Between a level base ring and a sloping lid, this short drum carries an arm's pedestal post. Its datum is the ring's top face and axis. The ring has a 1,440 mm bore, and M24 bolt heads on its face reach in to a radius of 772 mm. The lid's underside crosses the axis 450 mm up and rises 12° toward +x; the lid extends to a radius of 756 mm across the slope. Hoses pass up the middle. The drum is welded to both neighbours and takes 400 kN m of bending with 130 kN of weight, indoors. One a year.

I roll the drum from 20 mm S355 plate to 1,500 mm outside and weld the seam. A casting would need a pattern for a single piece. At 750 mm radius it stands 22 mm inside the bolt heads and leaves the lid a 6 mm brim for the outer weld.

Stress is low: 400e6 / (π x 740² x 20) = 12 MPa from bending and about 1.4 from weight.

The sloping edge is cut in the flat, before rolling, so the cut stays square to the plate. It can't lie flush on a 12° lid all round. I set its height so that a corner of the edge touches at the highest and the lowest point, and the gap is nowhere more than 20 x tan 12° = 4.3 mm, which the weld fills. The edge runs from 291 mm on the low side to 605 on the high side.

CAD program (CadQuery, mm):

```python
"""Adapter drum."""

from math import cos, radians, sin, tan
import cadquery as cq


class ADAPTER:
    d = 1500
    t = 20
    high = 450
    slope = 12


def polar(r, angle):
    return r * cos(radians(angle)), r * sin(radians(angle))


def make_tube(d, wall, start, end):
    """A plain length of tube, or a rolled shell."""
    return cq.Workplane("XY", origin=(0, 0, start)).circle(d / 2).circle(d / 2 - wall).extrude(end - start)


def adapter_edge(angle):
    """Height of the adapter drum's sloping edge, which is cut square to the plate."""
    return ADAPTER.high + tan(radians(ADAPTER.slope)) * ((ADAPTER.d - ADAPTER.t) * cos(radians(angle)) - ADAPTER.t) / 2


rims = [
    cq.Edge.makeSpline(
        [cq.Vector(*polar(d / 2, a), adapter_edge(a)) for a in range(5, 365, 10)],
        periodic=True,
        parameters=list(range(37)),
    )
    for d in (ADAPTER.d - 4 * ADAPTER.t, ADAPTER.d + 2 * ADAPTER.t)
]
above = cq.Solid.extrudeLinear(cq.Face.makeRuledSurface(*rims), cq.Vector(0, 0, ADAPTER.high))
drum = make_tube(ADAPTER.d, ADAPTER.t, 0, adapter_edge(0) + 10).cut(cq.Workplane(obj=above))

result = drum
```
